A folding drone's front left arm carries a motor 70.5 mm from a vertical hinge. Measured from the hinge axis and the lug's face (x to the motor, z up, mm), its eye turns in a collar of 9.15 bore, 1.6 high, on a 3 mm pin whose flange bears down at z 9.4; inside the eye a cam 6.8 across with four 1.25 grooves slides without turning, above lobes 6.7 across, under a 5.3 spring that needs its seat at z 8.3 and pushes up with 29 to 43 N. The motor stands at z 4.3 on three M1.6 screws on a 12 circle, under an 18 bell, and its three 0.9 leads and an aerial lead run back past the hinge; a separate leg below the motor, 80 from the hinge, brings 25 N on landing, while thrust is 1.2 N, and the yearly need is 60,000.

Landing rules: 25 N at 80 mm bends the root, where the arm is 7.5 mm high, with about 67 MPa. Glass-filled nylon carries that, where ABS would break, and keeps the motor steady. Injection moulding suits the volume and the detailed eye.

The arm is a channel open below, with 1 mm walls, so the leads are laid in and a cover closes it. A cross of ribs ties the eye to the first screw boss, and a slot in one rib grips the leads. The wall bulges beside the eye to let them pass, and is cut away behind it.

The eye is 9 mm across. Its pocket has four keys that stop the cam from turning, and is round at the mouth to clear the lug's lobes. A 1.1 mm roof takes the spring.

The motor sits in a shallow cup over a 1.2 mm floor. A hollow spigot reaches down into the leg and takes its side knocks, so the screws don't.

The part in CadQuery (millimetres):

```python
"""Front left arm."""

import math
import cadquery as cq

WALL = 1.1
RIB = 1.0
DRAFT = 1.0
CORE_DRAFT = 0.6
SHUT_OFF = 4  # lean of the edges at which a mould's halves meet
COVE, RIB_COVE = 0.5, 0.3  # radii of the inside corners between walls, and at the roots of ribs
PLAY = 0.1
SCREW_L = 5
PILOT_D = 1.35
BOSS_D = 3.8
SMALL_PILOT_D = 1.1
SMALL_BOSS_D = 3.2
DECK_Z = 32.7  # roof of the battery bay
DECK_TOP = DECK_Z + WALL
PIN_D = 3
PIN_PLAY = 0.1
EYE_D, EYE_FOOT, EYE_TOP = 9, 0.3, 9.4
CAM_D = 6.8
CAM_PLAY = 0.15
SPLINE_R, SPLINE_W, SPLINES = 2.7, 1.25, (60, 120, 240, 300)  # grooves that key the cam in the eye
LOBE_H = 1.2
LENGTH, INNER, TOP, CHAMFER = 70.5, 5.2, 11.5, 1.5
SEAM, PAD_SEAM, PAD_TOP, MOUNT = 1.9, -0.7, 6.3, 4.3
STEP, RAMP, SCOOP, SCREWS = (10.2, 15.3), 3.7, (9.5, 16.3), (21, 48)
ARM_OUTER = 4.9
ARM_WALL = 1.0
ROOT_CHAMFER = 0.8
LEAD_D, LEAD_INSET = 0.9, 2  # the motor's leads lie one above another, so far from the arm's inner side
GRIP_X, GRIP_TOP = 15, 7.2  # a slotted rib holds them
ROOT_FLARE, ROOT_FLARE_X = 6.7, (2.6, 7.6)  # the leads pass the eye in this bulge
ROOT_WINDOW = (60, 18)  # behind the hinge's axis the walls are cut away
PAD_D, PAD_CUP_D, PAD_FLOOR = 18.9, 16.4, 1.2
PAD_FLARE = ((10.2, 6), (5, 7.5))  # blend into the beam: (before the motor, radius), (before the motor, half width)
PAD_DROP_X = (52, 61)  # where the underside drops to the pad
PAD_SLOT = (6.2, 2.8, 4.2)  # for the motor's leads: before the motor, length, width
COVER_T = 1.2
COVER_SEAT = 1.5  # depth of the screws' wells
LEG_TURN = -32.5
LEG_HEAD = [(7.4, -5.1, 0.8), (14.4, -5.1, 0.9), (15.8, 0, 14), (14.4, 5.1, 0.9), (7.4, 5.1, 0.8)]
LEG_FOOT = [(7.8, -4.1, 0.8), (12.7, -4.1, 0.9), (13.7, 0, 10), (12.7, 4.1, 0.9), (7.8, 4.1, 0.8)]
LEG_HEAD_Z = 3.6
LEG_ROOF, LEG_EDGE = ((8.8, 6.1), (16.5, 3.0)), 0.4  # (x, z); radius round it
LEG_SPLIT = (13.1, 2.6)  # the outer face runs up with the cover: from x, to z
LEG_SOLE = 3
SPIGOT_Z, SPIGOT_TOP = -12.5, 3  # a hollow spigot of the arm reaches into the leg
SPIGOT_BORE, SPIGOT_SLOT = ((11, 0), 2.4, 5), ((8.8, 0), 3.6, 2.4)
LEG_SCREW_R, LEG_SCREW_TURN = 5.4, -60
MOTOR_PCD = 12
MOTOR_SCREW_D = 1.6
BEARING_D = 5


def level(z):
    return cq.Plane.named("XY", (0, 0, z))


def across(y):
    """The plane (x, z) at y."""
    return cq.Plane.named("XZ", (0, y, 0))


def along(x):
    """The plane (y, z) at x."""
    return cq.Plane.named("YZ", (x, 0, 0))


def slope(angle):
    return math.tan(math.radians(angle))


def oblong(middle, width, length, radius=0):
    return [(middle[0] + i * width / 2, middle[1] + j * length / 2, radius) for i, j in ((-1, -1), (1, -1), (1, 1), (-1, 1))]


def turned(corners, about, angle):
    """Corners that are given in a frame at about, turned by angle."""
    c, s = math.cos(math.radians(angle)), math.sin(math.radians(angle))
    return [(about[0] + p[0] * c - p[1] * s, about[1] + p[0] * s + p[1] * c, *p[2:]) for p in corners]


def outline(corners, plane, inset=0.0):
    """The wire through corners, with their radii, moved in all round by inset."""
    points = [cq.Vector(c[0], c[1], 0) for c in corners]
    ahead = points[1:] + points[:1]
    ways = [(b - a).normalized() for a, b in zip(points, ahead)]
    inset *= math.copysign(1, sum(a.cross(b).z for a, b in zip(points, ahead)))
    bends = []
    for k, corner in enumerate(corners):
        before, after = ways[k - 1], ways[k]
        half = math.atan2(before.cross(after).z, before.dot(after)) / 2
        left = cq.Vector(0, 0, 1).cross(before + after).normalized()
        tip = points[k] + left * (inset / math.cos(half))
        r = max(corner[2] - inset * math.copysign(1, half), 0.15) if corner[2:] and corner[2] else 0
        run = r * abs(math.tan(half))
        bends.append((tip - before * run, tip + left * math.copysign(r / math.cos(half) - r, half), tip + after * run, r))
    last = bends[-1][2]
    path = cq.Workplane(plane).moveTo(last.x, last.y)
    for start, middle, end, r in bends:
        if (start - last).Length > 1e-6:
            path = path.lineTo(start.x, start.y)
        if r:
            path = path.threePointArc((middle.x, middle.y), (end.x, end.y))
        last = end
    return path.wire().val()


def prism(corners, start, end, on=level):
    """Extrudes an outline from start to end."""
    face = cq.Face.makeFromWires(outline(corners, on(start)))
    return cq.Workplane(obj=cq.Solid.extrudeLinear(face, on(end).origin - on(start).origin))


def drafted(corners, root, tip, inset=0.0, lean=DRAFT):
    """Extrudes an outline from root to tip, narrowing by the draft."""
    ends = [outline(corners, level(root), inset), outline(corners, level(tip), inset + abs(tip - root) * slope(lean))]
    return cq.Workplane(obj=cq.Solid.makeLoft(ends, True))


def pegs(spots, d, root, tip, lean=CORE_DRAFT):
    """Round bosses, or the cores of holes: d across at the tip, wider by the draft at the root."""
    height, way = abs(tip - root), cq.Vector(0, 0, math.copysign(1, tip - root))
    feet = [cq.Vector(x, y, root) for x, y in spots]
    if lean:
        solids = [cq.Solid.makeCone(d / 2 + height * slope(lean), d / 2, height, foot, way) for foot in feet]
    else:
        solids = [cq.Solid.makeCylinder(d / 2, height, foot, way) for foot in feet]
    return cq.Workplane(obj=cq.Compound.makeCompound(solids))


def holes(spots, d, mouth, floor):
    return pegs(spots, d, mouth, floor, 0)


def rim_of(faces):
    """The edges round these faces."""
    edges = [e for f in faces for e in f.Edges()]
    return [e for e in edges if edges.count(e) == 1]


def creases(body, way):
    """The edges at which a body's faces meet in an outside (way 1) or an inside (-1) corner."""
    solid = body.val()
    sides = {}
    for face in solid.Faces():
        for edge in face.Edges():
            sides.setdefault(edge, []).append(face.normalAt(edge.positionAt(0.5)))
    edges = []
    for edge, normals in sides.items():
        if len(normals) == 2 and normals[0].cross(normals[1]).Length > 0.3:
            # A point square to the corner's bisector lies in the material only at an inside corner
            beside = edge.positionAt(0.5) + (normals[0] - normals[1]) * 0.02
            if solid.isInside(beside) == (way < 0):
                edges.append(edge)
    return edges


def beam_section(wall=0.0):
    """Across the beam (y, z), or with a wall across its channel."""
    knee, top, cut = TOP - CHAMFER - 0.4 * wall, TOP - wall, CHAMFER - 0.6 * wall
    lean = (knee - PAD_SEAM) * slope(DRAFT)
    outer, inner = wall - ARM_OUTER, INNER - wall
    return [(outer, PAD_SEAM), (inner, PAD_SEAM), (inner - lean, knee, 0.8), (inner - lean - cut, top, 0.8), (outer + lean + cut, top, 0.8), (outer + lean, knee, 0.8)]


def arm_plan(start):
    """The beam from start, with its blend into the motor pad."""
    (before, radius), (reach, half) = PAD_FLARE
    return [(start, -ARM_OUTER), (LENGTH - before, -ARM_OUTER, radius), (LENGTH - reach, -half),
            (LENGTH - reach, half), (LENGTH - before + (INNER - ARM_OUTER), INNER, radius), (start, INNER)]


def seam_profile():
    """All that lies under the seam of arm and cover (x, z)."""
    return [(-40, -60), (-40, SEAM), (PAD_DROP_X[0], SEAM), (PAD_DROP_X[1], PAD_SEAM), (110, PAD_SEAM), (110, -60)]


def beam(wall=0.0):
    """The beam between the step at its root and the scoop round the motor, or with a wall its channel."""
    skew = (STEP[1] - STEP[0]) / (ARM_OUTER + INNER)

    def before_step(z):
        x = STEP[0] + skew * ARM_OUTER + wall + RAMP * (z - EYE_TOP) / (TOP - EYE_TOP)
        return outline([(-20, -10), (x - 10 * skew, -10), (x + 10 * skew, 10), (-20, 10)], level(z - wall))

    (foot, brow), rise = SCOOP, TOP - PAD_TOP
    step = cq.Workplane(obj=cq.Solid.makeLoft([before_step(EYE_TOP - ROOT_CHAMFER), before_step(TOP + 1)], True))
    scoop = (
        cq.Workplane("XZ", origin=(LENGTH, 0, -1.3 * wall))
        .polyline([(0, PAD_TOP), (foot, PAD_TOP), (2 * brow - foot, TOP + rise), (0, TOP + rise)])
        .close()
        .revolve(360, (0, 0, 0), (0, 1, 0))
    )
    bar = prism(beam_section(wall), ROOT_FLARE_X[1], LENGTH - PAD_D / 2 + 2.5, along).cut(step).cut(scoop)
    if wall:
        bar = bar.cut(holes([(LENGTH, 0)], PAD_CUP_D + 2.4 * wall, TOP, MOUNT - PAD_FLOOR * wall))
    return bar


def on_leg(corners):
    return turned(corners, (LENGTH, 0), LEG_TURN)


def leg_side(y):
    """The plane (outward, z) at y beside the leg's middle."""
    origin, outward, beside = (cq.Vector(p[0], p[1], 0) for p in on_leg([(0, y), (1, y), (0, y - 1)]))
    return cq.Plane(origin, outward - origin, beside - origin)


def leg_head():
    """The leg's head beside the motor pad, under its sloping roof."""
    (x0, z0), (x1, z1) = LEG_ROOF
    above = [(0, z0), (x0, z0), (x1, z1), (x1 + 5, z1), (x1 + 5, 20), (0, 20)]
    head = drafted(on_leg(LEG_HEAD), PAD_SEAM, z0, 0.1).cut(prism(above, -8, 8, leg_side))
    roof = [f for f in head.faces().vals() if f.normalAt().z > 0.5]
    head = head.newObject(rim_of(roof)).fillet(LEG_EDGE)
    return head.cut(holes([(LENGTH, 0)], PAD_CUP_D + 1, 20, MOUNT - PAD_FLOOR))


def leg_spigot():
    """Takes a knock on the leg into the arm."""
    wall = ARM_WALL + PLAY
    ends = [outline(on_leg(LEG_HEAD), level(LEG_HEAD_Z), wall), outline(on_leg(LEG_FOOT), level(LEG_SOLE * wall - DECK_TOP), wall)]
    return cq.Workplane(obj=cq.Solid.makeLoft(ends, True)).intersect(prism(oblong((LENGTH, 0), 40, 40), SPIGOT_Z, SPIGOT_TOP))


def leg_tongue(grow=0.0):
    """Where the leg's outer face runs up with the cover."""
    x, z = LEG_SPLIT
    return drafted(on_leg([(x, -8), (20, -8), (20, 8), (x, 8)]), z + grow, PAD_SEAM - 1, -grow, -SHUT_OFF)


def cam_outline(z, play=0.0):
    """The detent cam with its four grooves, or with play its splined pocket."""
    r, floor, w = (CAM_D + play) / 2, SPLINE_R + play / 2, (SPLINE_W - play) / 2
    mouth = math.sqrt(r**2 - w**2)
    grooves = [turned([(mouth, -w), (floor, -w), (floor, w), (mouth, w)], (0, 0), angle) for angle in SPLINES]
    keyed = cq.Workplane(level(z)).moveTo(*grooves[0][0])
    for k, groove in enumerate(grooves):
        following = (k + 1) % len(SPLINES)
        halfway = SPLINES[k] + (SPLINES[following] - SPLINES[k]) % 360 / 2
        for point in groove[1:]:
            keyed = keyed.lineTo(*point)
        keyed = keyed.threePointArc(turned([(r, 0)], (0, 0), halfway)[0], grooves[following][0])
    return keyed.wire().val()


def splined(play, root, tip):
    ends = [cam_outline(root, play), cam_outline(tip, play - 2 * (tip - root) * slope(CORE_DRAFT))]
    return cq.Workplane(obj=cq.Solid.makeLoft(ends, True))


def root_room(wall):
    """The channel round the eye."""
    near, far = ROOT_FLARE_X
    end, outer = STEP[1] + RAMP + 2, wall - ARM_OUTER
    return [(-2, outer + 1.4), (near, outer + 1.4, COVE), (near + 1.4, outer, 1), (end, outer), (end, INNER - wall), (far, INNER - wall, 10), (near, ROOT_FLARE - wall, 5), (-2, ROOT_FLARE - wall)]


def root_window(top):
    """Opens the channel at the back, so that the leads pass into the body."""
    return drafted(oblong((-ROOT_WINDOW[0] / 2, 0), *ROOT_WINDOW), PAD_SEAM, top, (PAD_SEAM - EYE_TOP) * slope(SHUT_OFF), SHUT_OFF)


def arm_ribs():
    """A cross: from the eye to the first boss, and from wall to wall."""
    w = (RIB + 0.1) / 2
    half = [(EYE_D / 2 - 0.5, w, 0.4), (GRIP_X - w, w, COVE), (GRIP_X - w, ROOT_FLARE), (GRIP_X + w, ROOT_FLARE), (GRIP_X + w, w, COVE), (SCREWS[0], w, 0.4)]
    return [*half, *((x, -y, *radius) for x, y, *radius in half[::-1])]


def arm_room(rib_foot):
    """The room in an arm from the eye to the motor's pad, rounded into its roof and its ribs."""
    roof = EYE_TOP - WALL
    floor_plan = cq.Face.makeFromWires(outline(root_room(ARM_WALL), level(PAD_SEAM)))
    root = cq.Solid.extrudeLinear(floor_plan, cq.Vector(0, 0, roof - PAD_SEAM), DRAFT)
    room = beam(ARM_WALL).union(cq.Workplane(obj=root))

    edges = [e for e in creases(room, -1) if abs(e.positionAt(0.5).z - roof) < PLAY]
    room = room.newObject(edges).fillet(COVE - PLAY)
    edges = [e for e in creases(room, 1) if e.positionAt(0.5).z > roof - PLAY and e.positionAt(0.5).x > -1]
    room = room.newObject(edges).fillet(COVE)

    room = room.cut(drafted(arm_ribs(), TOP, rib_foot, lean=CORE_DRAFT))
    edges = [e for e in creases(room, 1) if e.positionAt(0.5).z > rib_foot + PLAY and 0 < e.positionAt(0.5).x < SCREWS[0] + PLAY]
    return room.newObject(edges).fillet(RIB_COVE)


def arm_moulding():
    """A channel that is open below, from the eye to the motor's pad."""
    near, far = ROOT_FLARE_X
    motor, floor = [(LENGTH, 0)], MOUNT - PAD_FLOOR
    root = [(-ARM_OUTER, -ARM_OUTER, 4.8), (STEP[1] + 2, -ARM_OUTER), (STEP[1] + 2, INNER), (far, INNER, 10), (near, ROOT_FLARE, 6), (-ARM_OUTER, ROOT_FLARE, 4.8)]
    joint, lead_y = SEAM - COVER_T + COVER_SEAT + RIB, INNER - LEAD_INSET

    part = (
        drafted(root, PAD_SEAM, EYE_TOP)
        .faces(">Z")
        .edges("not >X")
        .chamfer(ROOT_CHAMFER)
        .union(beam())
        .union(drafted(arm_plan(LENGTH - 14), PAD_SEAM, PAD_TOP))
        .union(pegs(motor, PAD_D - 2 * (PAD_TOP - PAD_SEAM) * slope(DRAFT), PAD_SEAM, PAD_TOP, DRAFT))
        .union(leg_head())
        .cut(leg_tongue(PLAY))
    )

    # Hollow: the channel, with a slot in its rib that grips the leads, the root and the pad, and the cup in which the motor stands
    motor_screws = turned([(MOTOR_PCD / 2, 0)], motor[0], 0) + turned([(MOTOR_PCD / 2, 0)], motor[0], 120) + turned([(MOTOR_PCD / 2, 0)], motor[0], 240)
    before, length, width = PAD_SLOT
    part = (
        part.cut(arm_room(joint + PLAY))
        .cut(drafted(oblong((GRIP_X, lead_y), 3, LEAD_D), joint, GRIP_TOP, lean=CORE_DRAFT))
        .cut(root_window(EYE_TOP - WALL))
        .cut(pegs(motor, PAD_D - 2.4 * ARM_WALL, PAD_SEAM, floor, DRAFT))
        .cut(pegs(motor, PAD_CUP_D, PAD_TOP + 1, MOUNT, DRAFT))
        .cut(prism(seam_profile(), -20, 20, across))
        .cut(holes(motor_screws, MOTOR_SCREW_D + 0.2, MOUNT, floor))
        .cut(holes(motor, BEARING_D, MOUNT, floor))
        .cut(drafted(oblong((LENGTH - before, 0), length, width, min(0.8, length / 2 - PLAY)), MOUNT, floor))
    )

    # Bosses that stand from the roof to the cover, with a pilot hole in their face
    cover_screws = [(x, (INNER - ARM_OUTER) / 2) for x in SCREWS]
    part = part.union(pegs(cover_screws, BOSS_D, TOP - ARM_WALL / 2, joint)).cut(holes(cover_screws, PILOT_D, joint, joint + SCREW_L - 0.2))

    # The aerial's lead lies in the spigot's slot
    part = part.union(leg_spigot())
    for core in (SPIGOT_BORE, SPIGOT_SLOT):
        part = part.cut(drafted(on_leg(oblong(*core, 0.4)), SPIGOT_Z, SPIGOT_TOP - 0.4, lean=CORE_DRAFT))
    leg_screw = turned([(LEG_SCREW_R, 0)], motor[0], LEG_SCREW_TURN)
    leg_joint = PAD_SEAM - COVER_T + COVER_SEAT + RIB
    part = part.union(pegs(leg_screw, SMALL_BOSS_D, floor, leg_joint)).cut(holes(leg_screw, SMALL_PILOT_D, leg_joint, MOUNT))

    # Eye, with the pocket of the detent, which is round at its mouth to clear the lug's lobes
    return (
        part.union(pegs([(0, 0)], EYE_D, EYE_TOP - WALL, EYE_FOOT))
        .cut(splined(CAM_PLAY + 0.02, LOBE_H, EYE_TOP - WALL))
        .cut(pegs([(0, 0)], CAM_D + CAM_PLAY + PLAY, EYE_FOOT, LOBE_H + PLAY, 3))
        .cut(holes([(0, 0)], PIN_D + PIN_PLAY, EYE_TOP - WALL, EYE_TOP))
    )


result = arm_moulding().mirror("XZ")
```
